- Holds a polished silica rod, 8 mm across, 40 long and 4.4 g, upright between a sample and a light detector.
- Datum: the rod's axis; z 0 is the floor of a round seat, 30 mm across.
- The rod hangs through an 8.1 mm hole in that floor, which centres it. Its lower face must be at z -32.6, with nothing under or round it there.
- A tube closes the seat from above at z 2.9. Its end has a 20 mm opening, towards the detector.
- Light that passes beside the rod must not reach the detector.
- The rod's lower face is wiped by hand, which may push it up.
- 200 pieces a year.

Because the rod's lower face must stay free, it can't stand on a lip; it has to hang. A collar glued round it near the top does that. I turn a plain ring from aluminium bar and anodise it black, as the detector looks straight at it.

The bore is 8.1 mm, which leaves 0.05 mm a side for epoxy. Over a 2.5 mm length the bond covers π x 8 x 2.5 = 63 mm², ample for a 4.4 g rod and a wiping hand.

The thickness of 2.5 mm leaves 0.4 mm under the tube above. The ring is never clamped, so it can't strain the glass, yet a push from below lifts the rod no further than that.

The outside is 24 mm. That laps the tube's 20 mm opening by 2 mm all round, so the ring also blocks light beside the rod. It stays 3 mm clear of the seat's wall, because the hole in the floor already centres the rod and a second fit would fight it.

The part in build123d (millimetres):

```python
"""Guide ferrule.

Its axis is the rod's. Its underside, which lies on the seat's floor, is drawn at z 110.1, so the brief's z 0 is z 110.1 here.
"""

from build123d import *

PLAY = 0.2
NECK_Z = 119
SPIGOT_L = 6
GUIDE_D = 8
FERRULE_D = 24
FERRULE_T = 2.5
GUIDE_SEAT = NECK_Z - SPIGOT_L - 2 * PLAY - FERRULE_T


def level(z):
    return Plane.XY.offset(z)


outside = FERRULE_D
bore = GUIDE_D + 0.1
height = FERRULE_T
z = GUIDE_SEAT

with BuildPart() as ring:
    with BuildSketch(level(z)):
        Circle(outside / 2)
        if bore:
            Circle(bore / 2, mode=Mode.SUBTRACT)
    extrude(amount=height)

result = ring.part
```
